Please design the sun gear on the motor of a small planetary drive for a toy's wheel. The fixed ring has 42 teeth of module 0.5, and this stage must reduce 4.5 to 1. Three planets share the load.

Datum: the inner limit of the planets' teeth, z away from the motor. The planets fill z = 0 to 3. The motor's boss ends at z = −0.2 and the carrier's disc starts at z = 3.2, so touch neither. The shaft is plain, 2.0 mm across, and passes right through. The pinion goes on first, with the motor already in its mount, and is then slid between the planets without a view of them.

It runs at up to 12,500 rpm and carries about 1.2 N·mm when the wheel's clutch slips. We need 100,000 a year.

The ratio fixes the teeth: 1 + 42/12 = 4.5, so the pinion has 12. At a 20° pressure angle so few teeth are undercut, since the limit is about 17. At 25° the limit falls to about 11, so I use 25° for the set.

Load is no issue: 1.2 N·mm at a 3 mm pitch radius is 0.4 N over three planets. Acetal is chosen for low friction at motor speed, and it moulds to size without cutting.

The bore is 1.96 mm, a press fit on the plain shaft, with 1.4 mm of plastic left under the teeth. The gear is 3 mm long and is pressed down to a gauge, which leaves 0.2 mm to boss and carrier.

The far ends of the teeth are chamfered over 0.6 mm, so they find their way between the planets. Three pin gates fill it evenly. Their scars lie in a dish 0.25 mm deep on the motor's side, where they cannot rub.

The model, in build123d:

```python
"""Pinion."""

import math
from build123d import *

def sin(degrees):
    return math.sin(math.radians(degrees))


def cos(degrees):
    return math.cos(math.radians(degrees))


def tan(degrees):
    return math.tan(math.radians(degrees))


LEAD_IN = 0.3
MODULE, PRESSURE, BACKLASH = 0.5, 25, 0.1
SUN = 12
FACE = 3
TOOTH_LEAD, GATE_DISH = 0.6, 0.25  # chamfer where teeth slide into mesh; recess for the scars of the pin gates
MOTOR_SHAFT = 2


def pin(d, root, tip, at=(0, 0), draft=0.6):
    """A boss or a core pin, d across at its tip and wider toward its root."""
    base = Plane((*at[:2], root), x_dir=(cos(40), sin(40), 0), z_dir=(0, 0, tip - root))
    if not draft:
        return Solid.make_cylinder(d / 2, abs(tip - root), base)
    return Solid.make_cone(d / 2 + abs(tip - root) * tan(draft), d / 2, abs(tip - root), base)


def spun(*profile, arc=360):
    """A closed outline of (radius, z) points turned about z; three points in a list are an arc."""
    with BuildPart() as turned:
        with BuildSketch(Plane.XZ):
            with BuildLine():
                ends = [(p[0], p[-1]) if isinstance(p, list) else (p, p) for p in profile]
                for p, (_, last), (first, _) in zip(profile, ends, ends[1:] + ends[:1]):
                    if isinstance(p, list):
                        ThreePointArc(*p)
                    if last != first:
                        Line(last, first)
            make_face()
        revolve(axis=Axis.Z, revolution_arc=arc)
    return turned.part


def nosed(d, root, tip, at=(0, 0), lead=(LEAD_IN, LEAD_IN), draft=0.0):
    """A pin with a lead-in at its tip: so much narrower a side, over such a length."""
    shank = tip - math.copysign(lead[1], tip - root)
    return Pos(*at) * Rot(0, 0, 40) * spun((0, root), (d / 2 + abs(shank - root) * tan(draft), root), (d / 2, shank), (d / 2 - lead[0], tip), (0, tip))


def countersink(d, face, way, at=(0, 0), by=LEAD_IN):
    """The lead-in of a hole; way points from the face into it."""
    return pin(d - 0.2, face - way * 0.1, face + way * (by + 0.1), at, 45)


def common(form, other):
    with BuildPart() as shared:
        add(form)
        add(other, mode=Mode.INTERSECT)
    return shared.part


def teeth(count, tip, root, thicker):
    """An involute gear's outline with a tooth on +x; tip and root in modules beyond and under the pitch circle."""
    pitch = MODULE * count / 2
    base, outer, inner = pitch * cos(PRESSURE), pitch + tip * MODULE, pitch - root * MODULE
    involute = lambda r: math.degrees(math.tan(a := math.acos(base / r)) - a)
    half = lambda r: 90 / count + math.degrees(thicker / 2 / pitch) + involute(pitch) - involute(max(r, base))
    spot = lambda r, angle: (r * cos(angle), r * sin(angle))
    radii = (inner, (max(inner, base) + outer) / 2 - 0.1 * MODULE, outer)
    with BuildSketch() as outline:
        with BuildLine():
            for k in range(count):
                middle, after = 360 * k / count, 360 * (k + 1) / count
                rising, falling = ([spot(r, middle + way * half(r)) for r in radii[::-way]] for way in (-1, 1))
                ThreePointArc(*rising)
                Line(rising[-1], falling[0])
                ThreePointArc(*falling)
                Line(falling[-1], spot(inner, after - half(inner)))
        make_face()
    return outline.sketch


def spur(count, z0, z1):
    """Its teeth are chamfered at z1, the end that slides into mesh."""
    tip = MODULE * (count / 2 + 1)
    return common(Solid.extrude(Pos(0, 0, z0) * teeth(count, 0.9, 1.15, -BACKLASH / 2).face(), (0, 0, z1 - z0)), nosed(2 * tip, z0 - 1, z1, lead=(1.5 * MODULE, TOOTH_LEAD)))


def gate_dish(count):
    return 2 * MODULE * (count / 2 - 1.15) - 0.6


bore = MOTOR_SHAFT - 0.04  # pressed on the motor's shaft, down to a gauge
with BuildPart() as pinion:
    add(spur(SUN, 0, FACE))
    add([pin(gate_dish(SUN), -1, GATE_DISH, draft=0), pin(bore, -1, FACE + 1, draft=0), countersink(bore, GATE_DISH, 1)], mode=Mode.SUBTRACT)

result = pinion.part
```
